We need a lid for the electronics tub of a crop-spraying drone. Datum: centre of the tub's opening, at the level where the lid seats; the nose points to −y.

- The tub offers M3 threads at (±64.5, ±79) on small stops, and a 3 mm pin at (−64.5, 40), 2.5 mm high.
- A foam gasket, 122 × 171 mm outside and 3.2 mm wide, lies under the lid's edge. The stops set its squeeze.
- Inside, a shelf 114 × 88 mm has its top at z = 24, with modules up to z = 39.
- Tanks stand at y = ±91 and battery packs at x = ±70.

The lid sees sun, spray drift and washing, and no load but a hand. Fitters must see which way the nose lies, and must not be able to fit it backwards. 3,000 a year.

Sun and washing point to ASA, moulded with 2.5 mm walls and 1° of draft.

A flange 136 × 171.6 mm and 3 mm thick carries four 3.4 mm screw holes and stays inside packs and tanks. A fifth hole takes the pin. It sits off the symmetry axis, so a lid turned end for end lands on the pin and cannot close.

The side walls rise almost straight, because the shelf's edge at x = 57 leaves only about a millimetre inside them. Above, the sides slope in to a flat roof, with a shallow scoop in each flank. The roof stands 97 mm above the seat, far more than the modules need; nothing in the task fixes that height.

A plate raised by 1 mm on the roof bears chevrons 0.8 mm deep that point to the nose. All of it draws straight from a two-plate mould, without slides.

The model, in build123d:

```python
"""Centre cover. Its seat, the brief's z = 0, lies at z = 50.3 here; x and y are the brief's."""

import math
from functools import cache
from build123d import *

DRAFT = 1.0
SKIN = 2.5  # wall of covers and small mouldings
CLEAR = {3: 3.4, 4: 4.5, 5: 5.5}
TUB_X = 61
TUB_Y = 85.5
TUB_FLANGE_X = 68
TUB_TOP = 49
COVER_KEY = (-64.5, 40)
GASKET_FITTED = 1.3
COVER_BASE, COVER_SHOULDER, COVER_TOP, COVER_ROOF, COVER_FLANGE_T = TUB_TOP + GASKET_FITTED, 128, 147, 37, 3
COVER_SCREWS = [(x, y) for x in (-64.5, 64.5) for y in (-79, 79)]
COVER_PLATE = [(24, -80), (24, -50), (34, -33), (34, 33), (24, 50), (24, 80)]
CHEVRON_PITCH = 50


def tan(angle):
    return math.tan(math.radians(angle))


def whole(half):
    """An outline from its half at +x."""
    return [*half, *[(-x, y) for x, y in reversed(half) if x]]


def rect(w, h, x=0, y=0):
    return [(x - w / 2, y - h / 2), (x + w / 2, y - h / 2), (x + w / 2, y + h / 2), (x - w / 2, y + h / 2)]


def anticlockwise(points):
    area = sum(a[0] * b[1] - a[1] * b[0] for a, b in zip(points, [*points[1:], points[0]]))
    return list(points) if area > 0 else list(reversed(points))


def grown(points, by):
    """The outline with each side moved outward."""
    corners = [Vector(p) for p in anticlockwise(points)]
    moved = []
    for k, corner in enumerate(corners):
        a, b = ((q - p).normalized().cross(Vector(0, 0, 1)) for p, q in ((corners[k - 1], corner), (corner, corners[(k + 1) % len(corners)])))
        moved.append(tuple(corner + (a + b) * (by / (1 + a.dot(b))))[:2])
    return moved


def sketch(points, plane=Plane.XY, r=0):
    face = Face(Wire.make_polygon(anticlockwise(points)))
    return plane * (face.fillet_2d(r, face.vertices()) if r else face)


def prism(points, z0, z1, draft=0, r=0, plane=Plane.XY):
    """The outline at z0, narrowing toward z1 by the draft."""
    if not draft:
        return Solid.extrude(sketch(points, plane.offset(z0), r), plane.z_dir * (z1 - z0))
    less = abs(z1 - z0) * tan(draft)
    ends = sketch(points, plane.offset(z0), r), sketch(grown(points, -less), plane.offset(z1), r and r - less)
    return Solid.make_loft([end.outer_wire() for end in ends], ruled=True)


def rod(d, z0, z1, at=(0, 0), draft=0, plane=Plane.XY):
    """A round boss or hole of diameter d at z0, narrowing toward z1 by the draft."""
    base = Plane(plane.from_local_coords((*at, z0)), plane.x_dir, plane.z_dir * (1 if z1 > z0 else -1))
    height = abs(z1 - z0)
    return Solid.make_cone(d / 2, d / 2 - height * tan(draft), height, base) if draft else Solid.make_cylinder(d / 2, height, base)


def both(*solids):
    return [s for solid in solids for s in (solid, solid.mirror(Plane.YZ))]


def facet(a, b, c, inside):
    """The plane through three corners, facing away from a point inside."""
    normal = (Vector(b) - Vector(a)).cross(Vector(c) - Vector(a))
    return Plane(a, z_dir=normal if normal.dot(Vector(a) - Vector(inside)) > 0 else -normal)


def walls(points, z=0, draft=0):
    """Planes on the sides of an outline at z, which lean in above it by the draft."""
    corners = [Vector(*p, z) for p in anticlockwise(points)]
    return [Plane(a, z_dir=(b - a).normalized().cross(Vector(0, 0, 1)) + Vector(0, 0, tan(draft)))
            for a, b in zip(corners, [*corners[1:], corners[0]])]


def paired(planes):
    flip = lambda v: (-v.X, v.Y, v.Z)
    return [*planes, *(Plane(flip(p.origin), z_dir=flip(p.z_dir)) for p in planes)]


def faceted(planes, inset=0, r=0):
    """The solid inside the planes, less an inset, with its edges rounded to r less the inset."""
    solid = Solid.make_box(1000, 1000, 1000, Plane((-500, -500, -500)))
    for plane in planes:
        solid = solid.split(plane.offset(-(r or inset)), Keep.BOTTOM)
    return solid.offset_3d(None, r - inset) if r else solid


def cover_body(inset=0):
    inside = (0, 0, 100)
    slope = facet((TUB_X - 1.4, -50, COVER_SHOULDER), (TUB_X - 1.4, 50, COVER_SHOULDER), (COVER_ROOF, 0, COVER_TOP), inside)
    corners = [facet((TUB_X - 1.4, k * 62, COVER_SHOULDER), (TUB_X - 1.4, k * 84, COVER_SHOULDER - 5), (COVER_ROOF - 6, k * 84, COVER_TOP), inside)
               for k in (-1, 1)]
    planes = [*walls(rect(2 * TUB_X, 2 * TUB_Y), COVER_BASE, DRAFT), *paired([slope, *corners]), Plane.XY.offset(COVER_TOP),
              Plane((0, 0, COVER_BASE - 20), z_dir=(0, 0, -1))]
    hollow = (80, 0, 150)
    scoop = [facet((47, -38, 139), (47, 38, 139), (50, 0, 128), hollow), facet((50, -38, 128), (50, 38, 128), (62, 0, 124), hollow)]
    scoop += [facet((47, k * 38, 139), (50, k * 36, 128), (61, k * 62, 127), hollow) for k in (-1, 1)]
    return (faceted(planes, inset, 4) - both(faceted(scoop, -inset))).split(Plane.XY.offset(COVER_BASE), Keep.TOP)


@cache
def make_centre_cover():
    with BuildPart() as cover:
        add(cover_body())
        add(prism(rect(2 * TUB_FLANGE_X, 2 * TUB_Y + 0.6), COVER_BASE, COVER_BASE + COVER_FLANGE_T, r=2))
        add(cover_body(SKIN), mode=Mode.SUBTRACT)
        add(prism(whole(COVER_PLATE), COVER_TOP - 0.5, COVER_TOP + 1, 10))
        # Chevrons that point to the nose
        with BuildSketch(Plane.XY.offset(COVER_TOP + 1)):
            with Locations(*[(0, k * CHEVRON_PITCH + row) for k in (-1, 0, 1) for row in (-5, 5)]):
                Polygon(*anticlockwise(whole([(0, -7), (12, 4), (12, 7), (0, -3)])), align=None)
        extrude(amount=-0.8, mode=Mode.SUBTRACT)
        add([rod(CLEAR[3], COVER_BASE, COVER_BASE + COVER_FLANGE_T, at) for at in [*COVER_SCREWS, COVER_KEY]], mode=Mode.SUBTRACT)
    return cover.part


result = make_centre_cover()
```
